Each rotor of a toy quadcopter has a pod that holds its motor, gear and shaft and passes landing loads to the arm. The propeller shaft stands at x 0, the arm lies toward −x, and z is from the ground, in mm.

- Motor: 8.5 × 20, axis x −15, top z 36.6; asks for a grip of 8.4 to 8.5 and cooling air. Its 5.9 wide plug must pass out at the bottom toward the arm. A worn motor is pushed out from below.
- Two bushes, 5.08 over serrations and 2 long, outer faces at z 23.1 and 37.1.
- Gear: 26.6 across, z 37.8 to 40. Blades sweep above z 43.
- Arm tip: a trough 8 wide inside, its roof sloping in to 4 wide at about z 23, two 3.2 bosses with faces at z 18.4, x −24.7 and −28.9, screwed from below. Its roof is notched 5.9 wide from x −23.1 to the end, which is hollowed to a radius of 6.2 round the motor's axis. The motor's two leads, 0.8 thick, run into it beside the pod's lug, one on each side.
- Rubber foot, bore 3.5, on the motor's axis up to z 6.25, under a cover 0.75 thick.
- Loads: 20 N on the foot, 5 N down the shaft.
- 400,000 a year.

Gear distance and bearing alignment come from one piece, so motor sleeve, bearing tube and gear tray are a single ABS injection moulding.

Four upright crush ribs grip the motor at 8.4 mm and leave air gaps between them; it stands on two ledges. The ribs run out in the tapering sleeve and their flanks have draft, but their ridges have none for some 25 mm, so the core must be polished along its draw. A slot 6.4 mm wide lets the plug out, and a 1.6 mm hole through the foot's spigot admits a rod. The bush seats are 5 mm, 0.08 mm tight on the serrations.

The foot's 20 N acts 9.7 mm from the nearer screw. The lug is therefore a channel, not a flat tab: a 1.6 mm floor between flanges that fit under the arm's sloping roof with 0.05 mm of play and stop the pod rolling. The boss's edge still reaches an estimated 41 MPa, about ABS's limit, so this must be tested. Ribs under the 0.9 mm tray tie it to the sleeve and tube.

The part in CadQuery (millimetres):

```python
"""Pod."""

import math
import cadquery as cq

SPAN = 320
PROP_R = 72
PITCH = SPAN - 2 * PROP_R  # between neighbouring shafts
REACH = PITCH / math.sqrt(2)  # from the middle to a shaft
THIN = 0.9
DRAFT = 1
CLEAR_D = 1.6
BOSS_D = 3.2
MODULE = 0.4
GEAR_TEETH = 65
PINION_TEETH = 10
MOTOR_X = -MODULE * (GEAR_TEETH + PINION_TEETH) / 2
MOTOR_D = 8.5
MOTOR_L = 20
MOTOR_Z = 36.6  # its front face
BUSH_D = 5
BUSH_L = 2
TUBE_D, TUBE_Z, TUBE_TOP, TUBE_BORE = 7.8, 23.2, 37, 4.3
UPPER_BUSH_Z, LOWER_BUSH_Z = TUBE_TOP + 0.1 - BUSH_L, TUBE_Z - 0.1
TRAY_R, TRAY_NOSE_R, TRAY_Z, TRAY_FLOOR, TRAY_TOP, TRAY_WALL = 15.2, 6.2, 35.4, THIN, 38.4, THIN
HORN_Z, GUARD_Z = 41.2, 37.2
SLEEVE_R, SLEEVE_Z, SLEEVE_FLOOR, SLEEVE_BORE = 6.0, 7, 1.1, 9.8
SLEEVE_WAIST_R, SLEEVE_FOOT_R, SEAT_Z = 5.62, 5.0, MOTOR_Z - MOTOR_L
SLEEVE_LEAN = math.degrees(math.atan2(SLEEVE_WAIST_R - SLEEVE_FOOT_R, SEAT_Z - SLEEVE_Z))
GRIP_RIBS, GRIP_D, LEDGE_D = (55, 125, 235, 305), MOTOR_D - 0.1, 6.8  # the motor asks for a grip of 8.4 to 8.5
WEB_HALF, SLOT_HALF, WEB_X, WEB_FOOT_X = 3.3, 2.3, -7, -8.2
VENT_X0, VENT_X1, VENT_Z = -8.2, -4.3, 27.5
LEAD_SLOT_X, LEAD_SLOT_HALF, LEAD_SLOT_TOP = MOTOR_X - 2.6, 3.2, 15.6
PAD_X, LUG_HALF, LUG_Z, LUG_TOP = MOTOR_X - TRAY_NOSE_R - 0.1, 2.75, 16.8, 18.4  # a channel that reaches into the arm
LUG_SCREWS, LUG_END, LUG_TROUGH, LUG_PLAY = (-24.7, -28.9), -31, BOSS_D / 2 + 0.1, 0.05
SPUR_X, SPUR_TOP = -22.9, 29  # the channel's flanges rise above the arm as two spurs
TRAY_GUSSETS, SLEEVE_GUSSETS = (0, 100, 260), [(58, 11), (85, 7.5)]  # angles round the tube; angle and reach round the sleeve
SPIGOT_D, SPIGOT_Z, SPIGOT_BORE = 3.8, 2.4, 1.6
ARM_HALF, ARM_CROWN, ARM_FLANK, ARM_WALL = 5.4, 2.7, 3, 1.1
ARM_TOP = [(20, 37.2), (38, 36.7), (48, 35.5), (58, 33.7), (68, 31.1), (78, 28.5), (88, 26.0), (98, 23.6), (110, 21.1)]


def lean(height, degrees=DRAFT):
    return height * math.tan(math.radians(degrees))


def post(x, y, z0, z1, d0, d1=None):
    """An upright round feature, d0 across at z0 and d1 at z1."""
    if d1 is None:
        return cq.Solid.makeCylinder(d0 / 2, z1 - z0, cq.Vector(x, y, z0))
    return cq.Solid.makeCone(d0 / 2, d1 / 2, z1 - z0, cq.Vector(x, y, z0))


def slab(x0, x1, y0, y1, z0, z1, draft):
    """A block of that plan at z0, which runs up or down to z1 and narrows by its draft."""
    length, width = abs(x1 - x0), abs(y1 - y0)
    inset = lean(abs(z1 - z0), draft)
    return (
        cq.Workplane("XY", origin=((x0 + x1) / 2, (y0 + y1) / 2, z0))
        .rect(length, width)
        .workplane(offset=z1 - z0)
        .rect(length - 2 * inset, width - 2 * inset)
        .loft(ruled=True)
    )


def across(points, half):
    """A side profile, drawn out to both sides of its plane."""
    return cq.Workplane("XZ").polyline(points).close().extrude(half, both=True)


def smooth(rows, count):
    """Rows at even steps along a curve that passes through the given rows and never overshoots them."""
    steps = [math.hypot(b[0] - a[0], max(abs(v - u) for u, v in zip(a[1:], b[1:]))) for a, b in zip(rows, rows[1:])]
    rates = [[(v - u) / h for u, v in zip(a, b)] for a, b, h in zip(rows, rows[1:], steps)]
    slopes = [rates[0], *([2 * p * q / (p + q) if p * q > 0 else 0 for p, q in zip(a, b)] for a, b in zip(rates, rates[1:])), rates[-1]]
    starts = [0]
    for step in steps:
        starts.append(starts[-1] + step)
    for i in range(count):
        s = starts[-1] * i / (count - 1)
        k = min(sum(start <= s for start in starts), len(steps)) - 1
        t, h = (s - starts[k]) / steps[k], steps[k]
        ends = zip(rows[k], rows[k + 1], slopes[k], slopes[k + 1])
        yield [(1 + 2 * t) * (1 - t) ** 2 * a + t * (1 - t) ** 2 * h * p + t * t * (3 - 2 * t) * b + t * t * (t - 1) * h * q for a, b, p, q in ends]


def level(rows, x):
    """The height of a side line at station x."""
    fine = list(smooth(rows, 200))
    k = min(max(sum(row[0] <= x for row in fine), 1), len(fine) - 1)
    (x0, z0), (x1, z1) = fine[k - 1], fine[k]
    return z0 + (z1 - z0) * (max(x, rows[0][0]) - x0) / (x1 - x0)


def belt(z, inset):
    """The outline that a belt takes round the tray's two circles, drawn in by the inset."""
    big, nose = TRAY_R - inset, TRAY_NOSE_R - inset
    c = (TRAY_R - TRAY_NOSE_R) / MOTOR_X
    s = math.sqrt(1 - c * c)
    return (
        cq.Workplane("XY", origin=(0, 0, z))
        .moveTo(big * c, -big * s)
        .threePointArc((big, 0), (big * c, big * s))
        .lineTo(MOTOR_X + nose * c, nose * s)
        .threePointArc((MOTOR_X - nose, 0), (MOTOR_X + nose * c, -nose * s))
        .close()
    )


def pod_hollows():
    """The motor's bore with its cooling slot and vent, all open to the top."""
    floor, top = SLEEVE_Z + SLEEVE_FLOOR, TRAY_Z + TRAY_FLOOR
    waist = SLEEVE_BORE - 2 * lean(top - SEAT_Z, 0.6)
    return (
        slab(MOTOR_X, VENT_X1 + 2, -SLOT_HALF, SLOT_HALF, top, floor, draft=0.5)
        .intersect(across([(MOTOR_X, top), (VENT_X1, top), (VENT_X1 - 0.2, TUBE_Z), (WEB_X, TUBE_Z), (WEB_FOOT_X, SLEEVE_Z), (MOTOR_X, SLEEVE_Z)], WEB_HALF))
        .union(slab(VENT_X0, VENT_X1, -WEB_HALF - 0.3, WEB_HALF + 0.3, top, VENT_Z, draft=1.5))
        .union(post(MOTOR_X, 0, SEAT_Z, top, waist, SLEEVE_BORE))
        .union(post(MOTOR_X, 0, floor, SEAT_Z, waist - 2 * lean(SEAT_Z - floor, SLEEVE_LEAN), waist))
    )


def lead_slot():
    return slab(LEAD_SLOT_X - 6, LEAD_SLOT_X, -LEAD_SLOT_HALF, LEAD_SLOT_HALF, SLEEVE_Z, LEAD_SLOT_TOP, draft=DRAFT)


def ruled_rib(sections, x, angle):
    """A solid through the given outlines, turned about the upright axis and set at (x, 0)."""
    wires = [cq.Wire.makePolygon([cq.Vector(*p) for p in points], close=True) for points in sections]
    rib = cq.Solid.makeLoft(wires, True)
    return rib.rotate(cq.Vector(0, 0, 0), cq.Vector(0, 0, 1), angle).translate(cq.Vector(x, 0, 0))


def grip_rib(angle):
    """A crush rib in the motor's bore: its ridge is upright, its flanks have draft, its top leads the motor in and its foot runs out in the tapering wall."""
    ridge, deep = GRIP_D / 2, SLEEVE_BORE / 2 + 0.15
    levels = [(SLEEVE_Z + SLEEVE_FLOOR, ridge, deep - 0.3, 0.43), (TRAY_Z - 1, ridge, deep, 0.08), (TRAY_Z + 0.6, deep - 0.2, deep, 0.06)]  # height, face, back, half width
    sections = [[(r, -half, z), (back, -half - 0.7 * (back - r), z), (back, half + 0.7 * (back - r), z), (r, half, z)] for z, r, back, half in levels]
    return ruled_rib(sections, MOTOR_X, angle)


def gusset(x, angle, r0, r1, depth):
    """A drafted rib under the tray, from radius r0 out to r1 about (x, 0)."""
    sections = [[(r0, -half, z), (r, -half, z), (r, half, z), (r0, half, z)] for z, r, half in ((TRAY_Z, r1, 0.55), (TRAY_Z - depth, r0 + 0.2, 0.45))]
    return ruled_rib(sections, x, angle)


def pad_width():
    """The lug's width, carried up to the tray and widening for draft."""
    top = TRAY_Z + TRAY_FLOOR
    half = LUG_HALF + lean(top - LUG_Z, 0.6)
    return (
        cq.Workplane("YZ", origin=(PAD_X - 6, 0, 0))
        .polyline([(-LUG_HALF, LUG_Z), (LUG_HALF, LUG_Z), (half, top), (-half, top)])
        .close()
        .extrude(8, both=True)
    )


def pod_lug():
    """A channel: its floor seats on the arm's two bosses, and its flanges wedge under the arm's flanks against rolling."""
    top = TRAY_Z + TRAY_FLOOR
    inside_arm = arm_body(ARM_WALL + LUG_PLAY).translate(cq.Vector(-REACH, 0, 0))
    lug = (
        across([(LUG_END, LUG_Z), (PAD_X, LUG_Z), (PAD_X, SPUR_TOP), (LUG_END + 6, SPUR_TOP), (LUG_END, LUG_TOP + 0.5)], 2 * LUG_HALF)
        .intersect(cq.Workplane(obj=inside_arm))
        .union(across([(SPUR_X - 0.1, LUG_Z), (PAD_X + 0.5, LUG_Z), (PAD_X + 0.5, SPUR_TOP), (PAD_X, SPUR_TOP), (SPUR_X, level(ARM_TOP, REACH + SPUR_X))], 2 * LUG_HALF))
        .cut(slab(LUG_END - 1, PAD_X + 1, -LUG_TROUGH, LUG_TROUGH, LUG_TOP, SPUR_TOP + 1, draft=-0.6))
        .union(across([(PAD_X, top), (PAD_X - 0.25, LUG_Z), (PAD_X + 2, LUG_Z), (PAD_X + 1.6, top)], 2 * LUG_HALF))
        .intersect(pad_width())
    )
    for x in LUG_SCREWS:
        lug = lug.cut(post(x, 0, LUG_Z, LUG_TOP, CLEAR_D))
    return lug


def arm_section(x, inset):
    """A roof: thin flat crown, sloping flanks and upright skirts, drawn long so that they reach below the lug."""
    top = level(ARM_TOP, x)
    right = [(ARM_HALF + 0.2 - inset, top - 10), (ARM_HALF - 0.2 - inset, top - ARM_FLANK - 0.38 * inset), (ARM_CROWN - 0.6 * inset, top - 0.84 * inset)]
    points = [cq.Vector(x, y, z) for y, z in right] + [cq.Vector(x, -y, z) for y, z in right[::-1]]
    return cq.Wire.makePolygon(points, close=True)


def arm_body(inset):
    stations = range(ARM_TOP[0][0], ARM_TOP[-1][0] + 1, 10)
    return cq.Solid.makeLoft([arm_section(x, inset) for x in stations])


floor = SLEEVE_Z + SLEEVE_FLOOR
web = slab(MOTOR_X, 0, -WEB_HALF, WEB_HALF, TRAY_Z, SLEEVE_Z, draft=0.6).intersect(
    across([(MOTOR_X, TRAY_Z), (-1.5, TRAY_Z), (-1.5, TUBE_Z), (WEB_X, TUBE_Z), (WEB_FOOT_X, SLEEVE_Z), (MOTOR_X, SLEEVE_Z)], 2 * WEB_HALF)
)

# gear tray, whose wall rises to a horn on each side of the pinion
tray_floor = TRAY_Z + TRAY_FLOOR
tray_hollow = cq.Solid.makeLoft(
    [belt(tray_floor, TRAY_WALL + lean(HORN_Z - tray_floor)).val(), belt(HORN_Z, TRAY_WALL).val()], True
)
pod = (
    belt(TRAY_Z, 0)
    .extrude(HORN_Z - TRAY_Z, taper=DRAFT)
    .cut(tray_hollow)
    .cut(across([(20, TRAY_TOP), (MOTOR_X + 5, TRAY_TOP), (MOTOR_X + 0.6, HORN_Z - 0.1), (MOTOR_X - 0.6, HORN_Z - 0.1), (MOTOR_X - 3.5, GUARD_Z), (-25, GUARD_Z), (-25, 45), (20, 45)], 20))
)

# motor sleeve, bearing tube and the webs between them
pod = (
    pod.union(post(MOTOR_X, 0, SEAT_Z, TRAY_Z, 2 * SLEEVE_WAIST_R, 2 * SLEEVE_R))
    .union(post(MOTOR_X, 0, SLEEVE_Z, SEAT_Z, 2 * SLEEVE_FOOT_R, 2 * SLEEVE_WAIST_R))
    .union(post(0, 0, TUBE_Z, TRAY_Z, TUBE_D - 2 * lean(TRAY_Z - TUBE_Z), TUBE_D))
    .union(post(0, 0, TRAY_Z, TUBE_TOP, TUBE_D - 0.4))
    .union(web)
)
for angle in TRAY_GUSSETS:
    pod = pod.union(gusset(0, angle, TUBE_D / 2 - 0.6, TRAY_R - 2, 2.8))
for angle, reach in SLEEVE_GUSSETS:
    for side in (-1, 1):
        pod = pod.union(gusset(MOTOR_X, side * angle, SLEEVE_R - 0.7, reach, 6.5))
pod = pod.union(pod_lug()).cut(pod_hollows())
for angle in GRIP_RIBS:
    pod = pod.union(grip_rib(angle))
for side in (-1, 1):
    pod = pod.union(slab(MOTOR_X - 0.65, MOTOR_X + 0.65, side * (LEDGE_D / 2 - 0.2), side * SLEEVE_BORE / 2, floor, SEAT_Z, draft=0.6))
pod = pod.cut(lead_slot())

# spigot for the foot, bored through for the rod that pushes a worn motor out
pod = (
    pod.union(post(MOTOR_X, 0, SPIGOT_Z + 0.4, SLEEVE_Z, SPIGOT_D - 0.1, SPIGOT_D))
    .union(post(MOTOR_X, 0, SPIGOT_Z, SPIGOT_Z + 0.4, SPIGOT_D - 0.8, SPIGOT_D - 0.1))
    .cut(post(MOTOR_X, 0, SPIGOT_Z, floor, SPIGOT_BORE, SPIGOT_BORE + 0.15))
)

# bush seats
pod = (
    pod.cut(post(0, 0, TUBE_Z, UPPER_BUSH_Z, TUBE_BORE + 0.27, TUBE_BORE))
    .cut(post(0, 0, UPPER_BUSH_Z, TUBE_TOP, BUSH_D))
    .cut(post(0, 0, TUBE_Z, LOWER_BUSH_Z + BUSH_L, BUSH_D))
    .cut(post(0, 0, TUBE_TOP - 0.3, TUBE_TOP, BUSH_D, BUSH_D + 0.5))
    .cut(post(0, 0, TUBE_Z, TUBE_Z + 0.3, BUSH_D + 0.5, BUSH_D))
)

result = pod
```
